Two of these lids, top and bottom, seal the electronics of a half-turn motor module to IP65. "In" is from the module's outer edge; heights are from its middle plane.

- Path, 20 mm in: 500 mm long, 131.5 mm radius, 72 mm easing at each end.
- The lid rests on a plate at height 11.05, out to at most 31 mm in, and on the housing's hub at 17.55.
- A sensor board, 1 mm thick, hangs beneath the top one from 45 to 78.5 mm in. It reads a flag passing at height 16.2, from 31.5 to 76.5 mm in. The flag's two screw heads, 35.5 mm in, hang to 14.8.
- The electronics' room is open from 42 to 83.5 mm in, and to 104 mm in beyond 16 mm from the joint line. Gaskets in the 0.5 mm joints between modules seal its ends.
- M2.5 threads: 13 at 38 mm in, 39.5 mm apart as measured along the path; four in the hub, from the joint line's middle, at (0, 32), (0, 83) and (±47, -3).
- At the flat end a bed 10 mm behind the joint line, top at 19.55, meets the lid between two modules 114.7 mm apart.
- 800 a year.

The flag has to be read through the lid, so it must be non-metallic and thin. I mould it in flame-retardant PBT-GF30 with a 2 mm wall, thicker at the outer lip. The number a year carries a mould for a shape that would be slow to mill.

The top is a terrace at 15.3, which leaves 0.9 mm under the flag and puts the sensor board 2.9 mm from it. Sloping steps lead down to the plate and up to 19.55 over the hub, flush with the bed. The upper step keeps an even wall, with R1 in its inside corners and R3 round the outside of the lower bend.

Screw seats at the lower step are sunk to 12.7. An M2.5 button head, 1.4 mm high, then ends at 14.1, below the terrace and 0.7 mm under the flag's screws. Grooves 1.6 mm wide and 1 mm deep run along both sides of the electronics, inside all the screws, for sponge cords. A tongue 114.2 mm wide reaches back to the bed with 0.25 mm free at each side.

The part in CadQuery (millimetres):

```python
"""Curved cover.

s runs along the path. u runs outward from the module's outer edge, so what lies "in" is negative.
x and y are measured from the joint line's middle, y into the curve; z from the module's middle plane.
"""

import math
import cadquery as cq

CURVE_L = 500
OVER_MODULES = 306.7
PATH_U = -20  # the motor's path
PATH_HALF = OVER_MODULES / 2 + PATH_U
EASE_ARC, PATH_EASE = 18, (1 / 8, 3 / 8, 5 / 8, 7 / 8)  # each clothoid is four tangent arcs, with these shares of the full curvature
MODULE_U = -96
COIL_Z, SENSOR_Z, FOOT_Z = 22.1 / 2, 15.3, 39.1 / 2
COVER_T = 2
COVER_R = COVER_T / 2  # in the covers' inside corners
HUB_Z = FOOT_Z - COVER_T
ROOF_Z = SENSOR_Z - COVER_T
LIP_U, TERRACE_U, RISER_U = -35, -41, -78
RISER_BACK_U = RISER_U - 0.8  # an even wall
ROOM_U = -42
FOOT_U = -83.5
CORE_U = -104
NECK_L, ROOM_R = 16, 6.5  # the electronics' room widens this far from the joint line; its corner radius there
SEAM = 0.25  # half of the joint between two modules
SEAL_OFF = 1.3
SEAL_GROOVE_W = 1.6
SEAL_GROOVE_H = 1
TONGUE_L = 10
BED_W = OVER_MODULES + 2 * MODULE_U
SLOPE_SCREW_U = -38
SLOPE_SEAT_Z, HEAD_SEAT_D, COVER_HOLE_D = 12.7, 5.4, 2.9
HUB_SCREWS = [(0, 32), (0, 83), (-47, -3), (47, -3)]


class Course:
    """The motor's path through a module: legs of (length, curvature) from a start that heads along +y."""

    def __init__(self, start, legs):
        self.start, self.legs = start, legs
        self.length = sum(length for length, _ in legs)

    def pose(self, s, u=PATH_U):
        (x, y), a, left = self.start, 0, s
        for length, bend in self.legs:
            run = min(length, left)
            chord = 2 * math.sin(bend * run / 2) / bend if bend else run
            x, y = x - chord * math.sin(a + bend * run / 2), y + chord * math.cos(a + bend * run / 2)
            a, left = a + bend * run, left - run
        return x + (u - PATH_U) * math.cos(a), y + (u - PATH_U) * math.sin(a), a

    def at(self, s):
        """A plane across the path, with x outward and y up."""
        x, y, a = self.pose(s, 0)
        return cq.Plane(origin=(x, y, 0), xDir=(math.cos(a), math.sin(a), 0), normal=(math.sin(a), -math.cos(a), 0))

    def spans(self):
        """The legs between the module's two joints, as (from, to, curvature)."""
        found, s = [], 0
        for length, bend in self.legs:
            found.append((max(s, SEAM), min(s + length, self.length - SEAM), bend))
            s += length
        return found

    def inside(self, u, z, height):
        """All that a curve encloses within one offset, from z upward."""
        plan = cq.Workplane(origin=(0, 0, z)).moveTo(*self.pose(SEAM, u)[:2])
        for a, b, bend in self.spans():
            middle, end = self.pose((a + b) / 2, u)[:2], self.pose(b, u)[:2]
            plan = plan.threePointArc(middle, end) if bend else plan.lineTo(*end)
        return plan.close().extrude(height)

    def row(self, count, pitch):
        return [self.length / 2 + (k - (count - 1) / 2) * pitch for k in range(count)]


def half_turn(shares):
    """A straight lead, easing arcs, an arc and the same backwards."""
    radius = PATH_HALF
    for _ in range(12):
        easing = [(EASE_ARC, share / radius) for share in shares]
        bend = Course((PATH_HALF, 0), [*easing, (math.pi * radius - 2 * EASE_ARC * sum(shares), 1 / radius), *easing[::-1]])
        radius += bend.pose(bend.length / 2)[0]
    lead = (CURVE_L - bend.length) / 2
    return Course(bend.start, [(lead, 0), *bend.legs, (lead, 0)])


CURVE = half_turn(PATH_EASE)


def run_along(course, sketch):
    """Carries a section along a course: extruded on the straight legs, revolved on the arcs."""
    body = cq.Workplane(origin=(0, 0, FOOT_Z))
    for a, b, bend in course.spans():
        start = cq.Workplane(course.at(a)).placeSketch(sketch)
        if bend:
            centre = PATH_U - 1 / bend
            leg = start.revolve(math.degrees(bend * (b - a)), (centre, 0, 0), (centre, 1, 0))
        else:
            leg = start.extrude(a - b)
        body = body.union(leg)
    return body


def room_core(gap):
    """What the curve's room for its board encloses, the room being less a gap all round."""
    neck, foot, core = NECK_L + gap, FOOT_U + gap, CORE_U + gap
    near_joint = cq.Workplane().box(OVER_MODULES, 2 * neck, OVER_MODULES)
    body = CURVE.inside(core, HUB_Z, SEAL_GROOVE_H).union(
        CURVE.inside(foot, HUB_Z, SEAL_GROOVE_H).intersect(near_joint)
    )
    for u, radius in ((core, ROOM_R - gap), (foot, max(2 + gap, 0.5))):
        x = OVER_MODULES / 2 + u
        body = (
            body.edges("|Z")
            .filter(lambda e: math.hypot(abs(e.Center().x) - x, e.Center().y - neck) < 1)
            .fillet(radius)
        )
    return body


RISE = FOOT_Z - SENSOR_Z
COVER_FACE = [(LIP_U, COIL_Z), (LIP_U, COIL_Z + 0.8), (TERRACE_U, SENSOR_Z), (RISER_U, SENSOR_Z), (RISER_U - RISE, FOOT_Z), (MODULE_U, FOOT_Z)]
COVER_BACK = [(ROOM_U, COIL_Z), (ROOM_U - ROOF_Z + COIL_Z, ROOF_Z), (RISER_BACK_U, ROOF_Z), (RISER_BACK_U - RISE, HUB_Z), (MODULE_U, HUB_Z)]
BACK_ROUNDS = list(zip(COVER_BACK[1:], (COVER_R, COVER_R + COVER_T, COVER_R)))


def cover_section():
    """The section between the cover's rounded back and its face."""
    sketch = cq.Sketch().polygon([*COVER_BACK, *COVER_FACE[::-1], COVER_BACK[0]])
    for (u, z), radius in [*BACK_ROUNDS, ((RISER_U, SENSOR_Z), COVER_R)]:
        sketch = sketch.vertices(cq.selectors.NearestToPointSelector((u, z, 0))).fillet(radius).reset()
    return sketch


shell = run_along(CURVE, cover_section())

# the foot's plate and its tongue
tongue = cq.Workplane(origin=(0, SEAM - TONGUE_L, HUB_Z)).box(
    BED_W - 2 * SEAM, TONGUE_L, COVER_T, centered=(True, False, False)
)
shell = shell.union(CURVE.inside(MODULE_U, HUB_Z, COVER_T)).union(tongue)

# the seal's outer lane, on the tooth plate, and the inner one, on the housing's foot
near, far = SEAL_OFF - SEAL_GROOVE_W / 2, SEAL_OFF + SEAL_GROOVE_W / 2
outer_lane = CURVE.inside(ROOM_U + far, COIL_Z, SEAL_GROOVE_H).cut(CURVE.inside(ROOM_U + near, COIL_Z, SEAL_GROOVE_H))
inner_lane = room_core(-near).cut(room_core(-far))
shell = shell.cut(outer_lane).cut(inner_lane)

# screws
slope_screws = [CURVE.pose(s, SLOPE_SCREW_U)[:2] for s in CURVE.row(13, 39.5)]
shell = (
    shell.pushPoints(slope_screws)
    .cboreHole(COVER_HOLE_D, HEAD_SEAT_D, FOOT_Z - SLOPE_SEAT_Z)
    .pushPoints(HUB_SCREWS)
    .hole(COVER_HOLE_D)
)

result = shell
```
